The front of a delivery robot's base is a shallow tower. We need the panel that turns its left corner and runs back along the side, at shin height, where people brush past and trolleys knock. x is from the robot's middle (left is negative), y rearward from the front face, z up from the floor.

- It joins a flat front sheet, 1.21 thick, whose edge is at x −218, from z 67 to 473.5. Faces flush.
- The cap above ends at x −265.5 and y 147; line up with both.
- The narrower base behind has its side at x −244.5. Close most of that step without touching it.
- A removable cover, 73.4 × 117.4 with 4.2 corners, lies flush in the side at y 94, z 359, with an even 0.8 gap.
- A pocket behind the cover is welded to the inner face.
- 150 a year.

One folded sheet can make front strip, corner, side and rear return. I use 1.21 DC01, the front sheet's gauge, so that the faces meet flush and weld alike. It is laser cut, folded and then powder coated with the welded tower.

The corner has an outside radius of 44, which leaves no edge for legs to catch. It can't grow much: the side lies 47.5 out from the seam, so 44 leaves a flat strip of 3.5 there for the weld. It also ends 12.5 before the cover's opening, which therefore stays on flat sheet.

The opening is 75 × 119 with 5 mm corners, the cover plus 0.8 all round. At the rear a tight bend turns the sheet inward to x −246.7. This return stiffens the long edge, hides the step and stays 2.2 clear of the base's side.

CAD program (CadQuery, mm):

```python
"""Left tower corner."""

import cadquery as cq

SKIN = 1.21
BASE_HALF = 244.5
TOWER_HALF, TOWER_DEPTH, TOWER_Z, TOWER_R, TOWER_SEAM = 265.5, 147, (67, 473.5), 44, 218
SERVICE_Y = 94
SERVICE_Z = 359
SERVICE_W = 75
SERVICE_H = 119

lip = BASE_HALF + 2.2
back_r = 2 * SKIN

corner = (
    cq.Workplane("XY", origin=(0, 0, TOWER_Z[0]))
    .moveTo(-TOWER_SEAM, 0)
    .lineTo(-TOWER_HALF + TOWER_R, 0)
    .tangentArcPoint((-TOWER_HALF, TOWER_R), relative=False)
    .lineTo(-TOWER_HALF, TOWER_DEPTH - back_r)
    .tangentArcPoint((-TOWER_HALF + back_r, TOWER_DEPTH), relative=False)
    .lineTo(-lip, TOWER_DEPTH)
    .lineTo(-lip, TOWER_DEPTH - SKIN)
    .lineTo(-TOWER_HALF + back_r, TOWER_DEPTH - SKIN)
    .tangentArcPoint((-TOWER_HALF + SKIN, TOWER_DEPTH - back_r), relative=False)
    .lineTo(-TOWER_HALF + SKIN, TOWER_R)
    .tangentArcPoint((-TOWER_HALF + TOWER_R, SKIN), relative=False)
    .lineTo(-TOWER_SEAM, SKIN)
    .close()
    .extrude(TOWER_Z[1] - TOWER_Z[0])
)

service_opening = (
    cq.Workplane("YZ", origin=(-TOWER_HALF, SERVICE_Y, SERVICE_Z))
    .rect(SERVICE_W, SERVICE_H)
    .extrude(SKIN)
    .edges("|X")
    .fillet(5)
)

result = corner.cut(service_opening)
```
